The sheet-metal box of a pump unit needs a post in each of its four corners, 200 a year. One design should serve all four.

Datum: z = 0 on the base plate, y = 0 on the post's outward end face (front or rear of the box), y inward.

- Base: 4.5 holes at y 9 and 26, screwed from below.
- At the front corners two sheets meet along the box's side at y 14. The first has 3.4 holes at y 6.4, the second 4.5 holes at y 25.4, both at z 17 and 210. At the rear corners the second sheet covers the whole side, with the same 4.5 holes. The sheets lie on the left or the right face, depending on the corner.
- At the rear, sheets with 4.5 holes at z 37, 190 and 233 lie against y = 0.
- The hood's underside is at z 241.8.

The posts carry only the covers and the knocks they get. The bottle on top has its own supports.

There is mains voltage in the box, and the side sheets have no earth wire of their own. The posts must earth them, from the sheets' screws to the serrated screws in the earthed base plate.

One post for four corners means that it must work from either side. I saw it from 12 × 35 mm aluminium flat bar, 240 mm long, which stays 1.8 mm below the hood. What remains is drilling and tapping in a jig, then anodising with all threads masked. Anodising insulates, and the bare threads earth the side sheets through the post.

The 35 mm depth spans the seam between the two side sheets, so both are screwed to the same post and stay in line. Their threads, M3 at y 6.4 and M4 at y 25.4, go right through the 12 mm width, so a left and a right corner use the same holes.

Three M4 threads in the outward end take the rear sheets. Front posts have them too, unused, which is simpler than keeping a second part. Two M4 threads in the foot hold the post upright and stop it turning. In 12 mm bar, each of these end threads has 4 mm of metal on either side. The foot threads' pilot holes end 11.6 mm up, below the lowest cross hole.

CAD program (FreeCAD, mm):

```python
"""Pump post. ."""

import FreeCAD as App
import Part
from FreeCAD import Vector

PITCH = {2: 0.4, 3: 0.5, 4: 0.7, 5: 0.8, 6: 1.0, 8: 1.25}
BOX_FOOT = 28
BOX_BASE_T = 5
BOX_BASE_Z = BOX_FOOT + BOX_BASE_T
BOX_POST = (12, 35, 240)
BOX_SCREW_Z, BOX_SCREW_Y, BOX_REAR_Z = (50, 243), (6.4, 25.4), (70, 223, 266)  # y from the post's outer edge
DOWN = Vector(0, 0, -1)
RIGHT = Vector(1, 0, 0)
FRONT = Vector(0, -1, 0)


def at(x, y, z, way):
    """A place and the way it points: out of the face that a screw bears on."""
    return Vector(x, y, z), way


BOX_POST_HOLES = [at(0, y, 0, DOWN) for y in (9, 26)]


def drill(shape, places, d, depth):
    return shape.cut([Part.makeCylinder(d / 2, depth, point, -way) for point, way in places])


def tap(shape, places, size, depth):
    """A blind thread, with its pilot hole three pitches deeper."""
    shape = drill(shape, places, size, depth)
    return drill(shape, places, size - PITCH[size], depth + 3 * PITCH[size])


w, d, h = BOX_POST
p = Part.makeBox(w, d, h, Vector(-w / 2, 0, 0))
for y, size in zip(BOX_SCREW_Y, (3, 4)):
    p = drill(p, [at(w / 2, y, z - BOX_BASE_Z, RIGHT) for z in BOX_SCREW_Z], size, w)
p = tap(p, BOX_POST_HOLES, 4, 9.5)
p = tap(p, [at(0, 0, z - BOX_BASE_Z, FRONT) for z in BOX_REAR_Z], 4, 10)

result = p
Part.show(result)
```
